- Outer conductor of a floating 50 ohm line through a vacuum wall, with a BNC jack at each end. Datum: the vacuum-side mouth; the other mouth is at 54.5 mm.
- Jacks (IEC 61169-8): barrel 9.60 to 9.70 mm, free for 10.5 mm; studs 2 mm, 11 mm over the tips, centred 4.25 mm from the mouth; bore 8.35 mm, closing to 8.13 mm; reference plane 8.4 mm deep.
- Inside: an alumina collar, 7.2 mm across and 4 mm long, brazed with its inner face 18 mm from each mouth. A 3 mm conductor runs between them.
- Outside: a cap, bore 11.35 mm, slides on from the vacuum end, sits from 37.7 to 41.7 mm and is brazed there. An earthed 12 mm hole surrounds the shell at 18.2 to 19.2 mm; keep 1 mm clear at 1 kV.
- Loads: 445 N pull on the studs; a 100 N sideways knock at either mouth.
- -196 to 450 C; 1,200 a year.

Both collars are ceramic held inside metal, so the shell is Kovar, which expands like alumina and closes on it after brazing. One piece keeps the return path free of joints. It is turned and bored from each end, then nickel plated.

Between the collars the bore is 6.6 mm: 60 × ln(6.6/3) = 47 ohms. Each collar sits in a 7.3 mm bore and stops on the step to 6.6 mm, which sets its depth.

The barrel is 9.65 mm and clears the earthed hole by 1.17 mm. The cap's land is 11.3 mm across, wider than the studs, so the cap passes them and stops at a 12 mm shoulder. The far jack keeps 11.8 mm of free barrel.

The barrel's wall near the mouth is 0.65 mm, too thin to hold pressed pins. Each stud is left standing when a turned band is milled away. It rises from a flat, 9.25 mm from the opposite one, where the wall is 0.45 mm. Shear is 445 / 2 / 3.14 = 71 MPa.

A knock at the vacuum-side mouth bends the barrel most where the cap's land begins, 38.2 mm away. The barrel is 9.65 mm outside and 7.3 mm inside there, a section modulus of 59.3 mm³: 100 × 38.2 / 59.3 = 64 MPa. Kovar softened by brazing yields at about 300 MPa.

The part in build123d (millimetres):

```python
"""Shell. A BNC jack at each end, the middle at z = 0, vacuum above."""

from build123d import *

FLANGE_T = 17.5
FLOOR_DEPTH = 1.2
SHELL_D, MOUTH_D, MOUTH_EDGE = 9.65, 8.9, 0.15
JACK_BORE, JACK_BORE_DEPTH = 8.35, 5.5
CONTACT_BORE, CONTACT_DEPTH, REFERENCE_DEPTH = 8.13, 6.5, 8.4
STUD_D, STUD_SPAN, STUD_DEPTH, STUD_EDGE = 2, 11, 4.25, 0.1
VACUUM_HEIGHT = 12
AIR_HEIGHT = 25
COLLAR_SEAT, LINE_BORE = 7.3, 6.6  # the step between them sets the depth of each collar
LAND_D, LAND_L, SHOULDER_D, SHOULDER_L = 11.3, 3.5, 12, 1  # the cap's seat, wider than the studs
FLAT_SPAN, FLAT_L = 9.25, 5
SLEEVE_L = 17
RING_L = 11
SKIRT_L = 3.5
CAP_T = 4
COLLAR_DEPTH = 14
COLLAR_L = 4
SHELL_L = VACUUM_HEIGHT + FLANGE_T + AIR_HEIGHT
MIDDLE_DEPTH = SHELL_L / 2 - VACUUM_HEIGHT
STUD_Z, STUD_H = SHELL_L / 2 - STUD_DEPTH, (STUD_SPAN - FLAT_SPAN) / 2
RING_DEPTH = FLOOR_DEPTH + SLEEVE_L - SKIRT_L
CAP_Z = MIDDLE_DEPTH - RING_DEPTH - RING_L - CAP_T
STEP_DEPTH = COLLAR_DEPTH + COLLAR_L
STEP_Z = SHELL_L / 2 - STEP_DEPTH
STUD_SEATS = [Pos(Z=z) * Rot(Y=side) * Pos(Z=FLAT_SPAN / 2) for z in (STUD_Z, -STUD_Z) for side in (90, -90)]
UP = (Align.CENTER, Align.CENTER, Align.MIN)


def rims(part, diameter):
    """The round edges of one diameter, lowest first."""
    circles = part.edges().filter_by(GeomType.CIRCLE)
    return circles.filter_by(lambda edge: abs(2 * edge.radius - diameter) < 0.001).sort_by(Axis.Z)


mouth = SHELL_L / 2
with BuildPart() as shell:
    with BuildSketch(Plane.XZ):
        Polygon((LINE_BORE / 2, 0), (SHELL_D / 2, 0), (SHELL_D / 2, mouth), (JACK_BORE / 2, mouth),
                (JACK_BORE / 2, mouth - JACK_BORE_DEPTH), (CONTACT_BORE / 2, mouth - CONTACT_DEPTH),
                (CONTACT_BORE / 2, mouth - REFERENCE_DEPTH), (COLLAR_SEAT / 2, mouth - REFERENCE_DEPTH),
                (COLLAR_SEAT / 2, STEP_Z), (LINE_BORE / 2, STEP_Z), align=None)
        mirror(about=Plane.XZ)
        # Land and shoulder for the cap
        with Locations((SHELL_D / 2, CAP_Z)):
            Rectangle((LAND_D - SHELL_D) / 2, LAND_L, align=Align.MIN)
            Rectangle((SHOULDER_D - SHELL_D) / 2, SHOULDER_L, align=(Align.MIN, Align.MAX))
    revolve(axis=Axis.Z)
    chamfer(rims(shell, JACK_BORE), (MOUTH_D - JACK_BORE) / 2)
    fillet(rims(shell, SHELL_D).group_by(lambda edge: abs(edge.center().Z))[-1], MOUTH_EDGE)
    # Each stud stands on a flat and is one with the shell, so no shank shows in the bore
    with Locations(STUD_SEATS):
        Box(FLAT_L, SHELL_D, STUD_H, align=UP, mode=Mode.SUBTRACT)
        Cylinder(STUD_D / 2, STUD_H, align=UP)
    chamfer(rims(shell, STUD_D).group_by(lambda edge: abs(edge.center().X))[-1], STUD_EDGE)

result = shell.part
```
